- In the hollow roll joint of a welding robot, keeps a live torch cable apart from the signal and motor leads around it.
- Datum: the rear mouth of the joint's passage, which is 50 mm in bore and 227 long.
- Inside: a torch cable, 25 mm thick, that slides and twists as the joint turns ±150°.
- Outside: five leads of up to 6.5 mm, centred 20.5 mm from the axis.
- Held by a slit rubber ring from 196 to 224 mm, which grips a 32 mm outside diameter.
- The cable carries 350 A at 60% duty; the shop is at 40 °C.
- 400 a year.

A conducting tube could bring the welding voltage to the leads if the cable's jacket wore through, so this one is phenolic laminate. It insulates, and it stands the cable's warmth better than most plain plastics.

The rubber ring sets the outside at 32 mm. With a 27 mm bore the cable has 1 mm all round to slide and twist, and 2.5 mm of wall remain. Outside, the thickest lead comes to 17.2 mm from the axis, 1.2 mm clear of the tube.

The tube is sawn from stock to 258 mm. It stands 1 mm out of the passage at the rear and 30 mm at the front, so the cable doesn't rub on the passage's edges. Both mouths flare from 27 to 29 mm over 3 mm, and the outer edges are chamfered, so that neither cable nor leads meet a sharp corner.

The model, in build123d:

```python
"""J4 guard tube. It lies along z, front end up; the passage's rear mouth is at z = 23."""

import math
from build123d import *

LEAD_IN = 0.5
BOND = 0.03
PITCH = {3: 0.5, 4: 0.7, 5: 0.8, 6: 1, 8: 1.25, 10: 1.5, 12: 1.75, 16: 2, 14: 1, 25: 1.5, 32: 1.5, 44: 3}  # thread diameter: pitch


def polar(r, angle, about=(0, 0)):
    return (about[0] + r * math.cos(math.radians(angle)), about[1] + r * math.sin(math.radians(angle)))


def left(y, x=0, z=0):
    """Looks toward +y; its own axes are x and -z."""
    return Plane((x, y, z), (1, 0, 0), (0, 1, 0))


def outline(points):
    """A face in XY through (x, y) or (x, y, corner radius)."""
    area = sum(a[0] * b[1] - b[0] * a[1] for a, b in zip(points, points[1:] + points[:1]))
    points, edges, corners = points if area > 0 else points[::-1], [], []
    for k, p in enumerate(points):
        at = Vector(*p[:2])
        if len(p) < 3 or not p[2]:
            corners.append([at])
            continue
        a, b = ((Vector(*q[:2]) - at).normalized() for q in (points[k - 1], points[(k + 1) % len(points)]))
        half = math.radians(a.get_angle(b)) / 2
        corners.append([at + a * (p[2] / math.tan(half)), at + (a + b).normalized() * (p[2] / math.sin(half) - p[2]), at + b * (p[2] / math.tan(half))])
    for corner, following in zip(corners, corners[1:] + corners[:1]):
        if len(corner) == 3:
            edges.append(Edge.make_three_point_arc(*corner))
        if (corner[-1] - following[0]).length > 1e-6:
            edges.append(Edge.make_line(corner[-1], following[0]))
    return Face(Wire(edges))


def box_outline(x0, x1, y0, y1, r=0):
    return [(x0, y0, r), (x1, y0, r), (x1, y1, r), (x0, y1, r)]


def prism(plane, points, length):
    return Solid.extrude(plane * outline(points), plane.z_dir * length)


def turned(profile, plane=Plane.XY):
    """A profile of (radius, height) revolved about the plane's normal."""
    return plane * Solid.revolve(Plane.XZ * outline(profile), 360, Axis.Z)


def slot_bar(length, width, height):
    return prism(Plane.XY, box_outline(-length / 2, length / 2, -width / 2, width / 2, width / 2), height)


def cutter(cut):
    r = cut.size / 2 if not isinstance(cut.size, tuple) else 0
    if cut.how == "flat":
        shape = Solid.make_cylinder(r, cut.depth) if r else prism(Plane.XY, box_outline(-cut.size[0] / 2, cut.size[0] / 2, -cut.size[1] / 2, cut.size[1] / 2, 10 * (min(cut.size) > 20)), cut.depth)
    elif cut.how == "keyseat":
        shape = slot_bar(*cut.size, cut.depth)
    elif cut.how == "tap":
        core, end = r - PITCH[cut.size] / 2, -cut.depth - 3 * PITCH[cut.size]
        shape = turned([(0, 0), (r, 0), (r, -cut.depth), (core, -cut.depth), (core, end), (0, end - 0.36 * core)])
    elif cut.how == "bore":
        shape = turned([(0, 0), (r + LEAD_IN, 0), (r, -LEAD_IN), (r, -cut.depth), (0, -cut.depth)])
    else:
        shape = Pos(0, 0, -cut.depth) * Solid.make_cylinder(r, cut.depth)
    return [cut.face * Pos(*p) * shape for p in cut.at]


def cutters(cuts):
    return [tool for cut in cuts.values() for tool in cutter(cut)]


J1_SLEEVE_OD = 60
J1_MODULE, J1_PINION, J1_WHEEL = 1.5, 35, 109
J1_MOTOR = polar(J1_MODULE * (J1_PINION + J1_WHEEL) / 2, 105)
J1_WHEEL_Z = 125
J1_WHEEL_W = 14
SPOOL_PAD = left(182, J1_MOTOR[0], 162)
ELBOW_REAR = 38
J4_CAP_SEAT = 92
ROOT_SCREW_X = 250
BEAM_OUT = 68
J4_SLEEVE_ID = 50
J4_SLEEVE_SEAT = 52.5
J4_SLEEVE_X = (30, ROOT_SCREW_X - 3)
COLLAR_X = 88
CAP_X = 105
CHEEK_LEFT = (20, 54)
BEVEL_ROOM = 42
J6_MODULE, J6_PINION, J6_WHEEL, J6_SHIFT, BEVELS = 1, 12, 66, 0.3, (20, 30)
PINION_Y = J6_MODULE * (J6_PINION + J6_WHEEL) / 2
PINION_BEARING_X = 25
J6_GEAR_X = 62
J6_SPLIT_X = 69
J6_BEARING_X = 78
SMALL_SEAT = 16
SMALL_W = 5
REAR_SEAL = (50, 58, 4)


def tip_r(module, teeth, shift=0.0):
    return module * (teeth / 2 + 1 + shift)


r = J1_SLEEVE_OD / 2
r, z = tip_r(J1_MODULE, J1_WHEEL), J1_WHEEL_Z + J1_WHEEL_W
r = tip_r(J1_MODULE, J1_PINION)
x, r, J4_BUSH_SEAT = ELBOW_REAR, J4_CAP_SEAT / 2 - 0.02, 58
r, (x0, x1), bore = J4_SLEEVE_SEAT / 2 - BOND, J4_SLEEVE_X, J4_SLEEVE_ID / 2
r, J4_BUSH_BORE = J4_BUSH_SEAT / 2 - BOND, J4_SLEEVE_SEAT + 0.8
GUARD_OD = 32
GUARD_ID = 27
GUARD_X = (22, 280)
r, bore, (x0, x1) = GUARD_OD / 2, GUARD_ID / 2, GUARD_X
GUARD = [(r - 0.6, x0), (r, x0 + 0.6), (r, x1 - 0.6), (r - 0.6, x1), (bore + 1, x1), (bore, x1 - 3), (bore, x0 + 3), (bore + 1, x0)]
TRUNNION_END = BEAM_OUT + 1.5
r, y, INPUT_BEARING_Y = BEVEL_ROOM / 2 - 0.02, CHEEK_LEFT[1], TRUNNION_END - 2 - SMALL_W
SPACER_W = 2
BEVEL_ENDS = {BEVELS[0]: (11.2, INPUT_BEARING_Y - SPACER_W - PINION_Y), BEVELS[1]: (11, PINION_BEARING_X - SPACER_W)}
r, x0, x1 = tip_r(J6_MODULE, J6_PINION, J6_SHIFT), BEVEL_ENDS[BEVELS[1]][0] + 0.5, PINION_BEARING_X + SMALL_W
NEEDLE_BEARING_OD = 13  # outside diameter, once pressed in
r, x, bore = SMALL_SEAT / 2 - 0.01, J6_GEAR_X - 1, NEEDLE_BEARING_OD / 2 - 0.01
r, x, journal, J6_HALF_W = tip_r(J6_MODULE, J6_WHEEL, -J6_SHIFT), J6_SPLIT_X, REAR_SEAL[0] / 2, 6
x0, x1, bore = x - J6_HALF_W + 0.05, x - 0.05, journal + 0.02
r, x, TOOL_PILOT = 34.98, J6_BEARING_X + 13, 70
GASKET_T = 1
x0 = COLLAR_X + 0.8 * GASKET_T
x = CAP_X + 1
CB_T = 3
CB_REAR = -124
CB_RIGHT = -172
CB_LEFT = 32
CB_H = 128
x0, y0, y1, h = CB_REAR + 2 * CB_T, CB_RIGHT + 2 * CB_T, CB_LEFT - 2 * CB_T, CB_H - 2 * CB_T
x, z = SPOOL_PAD.origin.X, SPOOL_PAD.origin.Z
profile = GUARD
cuts = None
less = ()

with BuildPart() as piece:
    with BuildSketch(Plane.XZ):
        add(outline(profile))
    revolve(axis=Axis.Z)
    if cuts or less:
        add(cutters(cuts or {}) + list(less), mode=Mode.SUBTRACT)

result = piece.part
```
